Inside a hollow robot arm, a cable harness must be held beside a moving joint. The clip is closed round the harness on the bench, and both are then drawn into the arm, where no hand or spanner reaches.

Requirements, measured from the midpoint between the two holes in the arm's wall:
- The holes are 5.5 mm, 56 mm apart, in a wall 7 mm thick. Inside, each has a flat boss 14 mm across. M5 screws come in from outside.
- A bought P-clip for a 16 mm harness has its M5 screw 15 mm to one side of the harness. Its foot is 12 mm wide.
- The harness crosses the midpoint, square to the line of the holes.
- Hold a pull of 100 N.
- Dry interior, some condensation.
- 200 a year.

Nobody can hold a nut in there, so the part itself has to be the nut. A flat bar of mild steel S235, 68 × 16 × 5 mm, is laser cut and tapped M5 in three places: at 28 mm on both sides for the wall's screws, and at 15 mm for the clip. That brings the harness over the midpoint. The bar is zinc-plated against the condensation.

- 5 mm of thickness gives six turns of M5 thread.
- 16 mm of width covers the 14 mm bosses and the clip's 12 mm foot.
- The 3 mm corner radii slip past the harness as the bar is drawn in.

A pull of 100 N on the harness, away from the wall, puts 50 N on each of the wall's screws. The clip passes the pull to the bar at its own screw, 43 mm from the farther of them, and bends the bar there with 2.15 N m. Across that tapped hole it is about 47 MPa, a fifth of the steel's yield strength of 235 MPa, so thread length sets the thickness, not strength.

The model, in build123d:

```python
"""Clamp bar. Is clipped to the harness on the bench, drawn into the arm with it, and screwed from outside."""

from collections import namedtuple
from build123d import *

X, Y, Z = Vector(1, 0, 0), Vector(0, 1, 0), Vector(0, 0, 1)
CUT = Mode.SUBTRACT
LEAD_IN = 0.5
PITCH = {3: 0.5, 4: 0.7, 5: 0.8, 6: 1, 8: 1.25, 10: 1.5, 12: 1.75, 14: 2, 16: 2, 20: 1.5, 25: 1.5, 32: 1.5}  # M20 to M32 are gland threads
CLAMP_BAR = (68, 16, 5)
CLAMP_PITCH = 56
ARM_LEAD_D = 16


def facing(origin, out):
    """The plane through origin that looks along out; its x axis is the part's x, or y on a face that looks along x."""
    across = Y if abs(out.X) > 0.9 else X
    return Plane(origin, x_dir=across - out * across.dot(out), z_dir=out)


Cut = namedtuple("Cut", "kind d depth out at fine island", defaults=[0, 0])


def pitch_of(cut):
    return cut.fine or PITCH[cut.d]


def cutter(cut):
    """Half section (radius, height) of what one feature takes away."""
    r, deep = cut.d / 2, -cut.depth
    if cut.kind == "face":
        return [(cut.island / 2, 0), (r, 0), (r, cut.depth), (cut.island / 2, cut.depth)]
    if cut.kind in ("bore", "ream"):
        return [(0, deep), (r, deep), (r, -LEAD_IN), (r + LEAD_IN, 0), (0, 0)]
    if cut.kind == "blind":
        return [(0, deep - 0.3 * cut.d), (r, deep), (r, 0), (0, 0)]
    if cut.kind == "tap":
        core, floor = r - pitch_of(cut) / 2, deep - 2.5 * pitch_of(cut)
        return [(0, floor - 0.36 * core), (core, floor), (core, deep), (r, deep), (r, 0), (0, 0)]
    return [(0, deep), (r, deep), (r, 0), (0, 0)]


def machine(cuts):
    """Takes a table of features out of the part that is being built."""
    tools = [(cut, turned(cutter(cut))) for cut in cuts.values()]
    add([facing(p, cut.out).location * tool for cut, tool in tools for p in cut.at], mode=CUT)


def turned(profile, plane=Plane.XY, blend=0):
    """A body of revolution about the plane's normal, from (radius, height) points."""
    with BuildPart() as body:
        with BuildSketch(Plane.XZ) as half:
            Polygon(*profile, align=None)
            if blend:
                fillet([v for v in half.vertices() if v.X > 0], blend)
        revolve(axis=Axis.Z)
    return plane.location * body.part


def clip_reach(d):
    """From the middle of a P-clip's loop to its screw, and to the face that it stands on."""
    return d / 2 + 7, d / 2 + 2.3


CLAMP_BAR_CUTS = {"screws": Cut("tap through", 5, CLAMP_BAR[2], Z, [Vector(side * CLAMP_PITCH / 2, 0, CLAMP_BAR[2]) for side in (-1, 1)]),
                  "clip screw": Cut("tap through", 5, CLAMP_BAR[2], Z, [Vector(clip_reach(ARM_LEAD_D)[0], 0, CLAMP_BAR[2])])}

with BuildPart() as bar:
    with BuildSketch():
        RectangleRounded(*CLAMP_BAR[:2], 3)
    extrude(amount=CLAMP_BAR[2])
    machine(CLAMP_BAR_CUTS)

result = bar.part
```
